Design the running surface of a caster wheel whose axle sits 50 mm above the floor. It is formed round a polypropylene core, 25 mm wide: a channel with a 66 mm floor between two 3 mm flanges of 74 mm diameter, with two 2.8 mm fins rising to 88 mm, 5.6 mm apart about the middle, and four cross keys 3.5 mm high. Fork legs stand 16.5 mm either side of the wheel's mid-plane, and 16.25 mm once the axle nut is tightened. It carries 500 N at walking pace over indoor tiles, may not mark them or clatter, and must stay on under a 150 N side push. Production is 200,000 a year.

A soft, non-marking thermoplastic rubber of 80 Shore A quietens the wheel and can be injected straight over the core. It fuses to polypropylene, and by filling the channel round flanges, fins and keys it is also locked in place. The fins leave no lump of rubber thicker than 8 mm, which keeps cooling short.

The outside is 100 mm in diameter and 25 mm wide, flush with the core's flanges. The mould parts at the middle of the tread, where a seam 0.8 mm wide and 0.3 mm high takes the parting line. From there the tread falls 2 degrees to each side as draft, and ends in 2.5 mm shoulders.

Each half has 120 fine slanted grooves. They are only about 0.2 mm deep, so the soft rubber strips out of the mould over them.

The part in CadQuery (millimetres):

```python
"""Tyre. Origin: the wheel's middle, with the axle along z. The tread has a raised seam and fine slanted grooves."""

from math import cos, pi, radians, sin, tan
import cadquery as cq

WHEEL_D, WHEEL_W, TYRE_EDGE_R, TREAD_DRAFT = 100, 25, 2.5, 2
SEAM_W, SEAM_H = 0.8, 0.3
GROOVES, GROOVE_W, GROOVE_SLOPE, GROOVE_MARGIN = 120, 1.7, 14, 0.3
GROOVE_TWIST = 360 / (pi * WHEEL_D)  # degrees a millimetre: a helix of 45 degrees
RIM_D, RECESS_D, RECESS_EDGE_R = 74, 60, 1.5
WALL, WEB_T, DRAFT = 3, 2.4, 1
RIB_R = 0.6
FIN_D, FIN_T, FIN_GAP = 88, 2.8, 5.6  # two fins on the rim carry the tread, and keep the rubber thin
KEYS, KEY_H = 4, 3.5  # cross keys stop the tyre creeping round


def v_cutter(start, end, up, width, slope):
    """A straight V from start to end. In a convex face it leaves a groove that is pointed at both ends."""
    flank = width / 2 * tan(radians(slope))
    along = end - start
    return (
        cq.Workplane(cq.Plane(origin=start, xDir=up.cross(along), normal=along))
        .workplane(offset=-0.3)
        .polyline([(0, 0), (width / 2, flank), (0, flank + 0.5), (-width / 2, flank)])
        .close()
        .extrude(along.Length + 0.6)
    )


def symmetric(half):
    """A closed outline from its upper half, which runs from the outside to the inside."""
    points = half + [(r, -z) for r, z in reversed(half) if z > 0]
    return points + points[:1]


def keyed_rim():
    """The core's rim: a channel that locks the tyre between its two flanges, with fins and cross keys on its floor."""
    floor, lean = RECESS_D / 2 + WALL, WHEEL_W / 2 * tan(radians(DRAFT))
    fin_z = (FIN_GAP + FIN_T) / 2
    fin_tip = FIN_T / 2 - (FIN_D / 2 - floor) * tan(radians(DRAFT))
    key = (
        cq.Workplane("YZ", origin=(floor - 1, 0, 0))
        .rect(WEB_T, WHEEL_W - WALL - 1)
        .extrude(KEY_H + 1, taper=DRAFT)
        .val()
    )
    section = (
        cq.Sketch()
        .polygon(symmetric([
            (floor, fin_z - FIN_T / 2), (FIN_D / 2, fin_z - fin_tip),
            (FIN_D / 2, fin_z + fin_tip), (floor, fin_z + FIN_T / 2),
            (floor, WHEEL_W / 2 - WALL), (RIM_D / 2, WHEEL_W / 2 - WALL + lean),
            (RIM_D / 2, WHEEL_W / 2), (RECESS_D / 2, WHEEL_W / 2),
            (RECESS_D / 2 - lean, 0),
        ]))
        .vertices(">>X[2] or >X")  # floor of the channel and tips of the fins
        .fillet(RIB_R)
        .reset()
        .vertices(">>X[1]")
        .fillet(RECESS_EDGE_R)
        .reset()
    )
    keys = cq.Workplane().polarArray(0, 0, 360, KEYS).eachpoint(lambda place: key.moved(place))
    return cq.Workplane("XZ").placeSketch(section).revolve(360, (0, 0, 0), (0, 1, 0)).union(keys)


def tread(z):
    return WHEEL_D / 2 - SEAM_H - abs(z) * tan(radians(TREAD_DRAFT)), z


def on_helix(z):
    r, angle = tread(z)[0], radians(GROOVE_TWIST * z)
    return cq.Vector(r * cos(angle), r * sin(angle), z)


start, end = on_helix(SEAM_W + GROOVE_MARGIN), on_helix(WHEEL_W / 2 - TYRE_EDGE_R - GROOVE_MARGIN)
groove = v_cutter(start, end, cq.Vector(start.x + end.x, start.y + end.y, 0), GROOVE_W, GROOVE_SLOPE)
pair = groove.union(groove.rotate((0, 0, 0), (1, 0, 0), 180)).val()
grooves = cq.Workplane().polarArray(0, 0, 360, GROOVES).eachpoint(lambda place: pair.moved(place))

inner_r = (RECESS_D + WALL) / 2
section = (
    cq.Sketch()
    .polygon(symmetric([
        (WHEEL_D / 2, SEAM_W / 4), tread(SEAM_W / 2), tread(WHEEL_W / 2), (inner_r, WHEEL_W / 2),
    ]))
    .vertices(">>X[1]")
    .fillet(TYRE_EDGE_R)
    .reset()
)
tyre = cq.Workplane("XZ").placeSketch(section).revolve(360, (0, 0, 0), (0, 1, 0)).cut(keyed_rim())

result = tyre.cut(grooves)
```
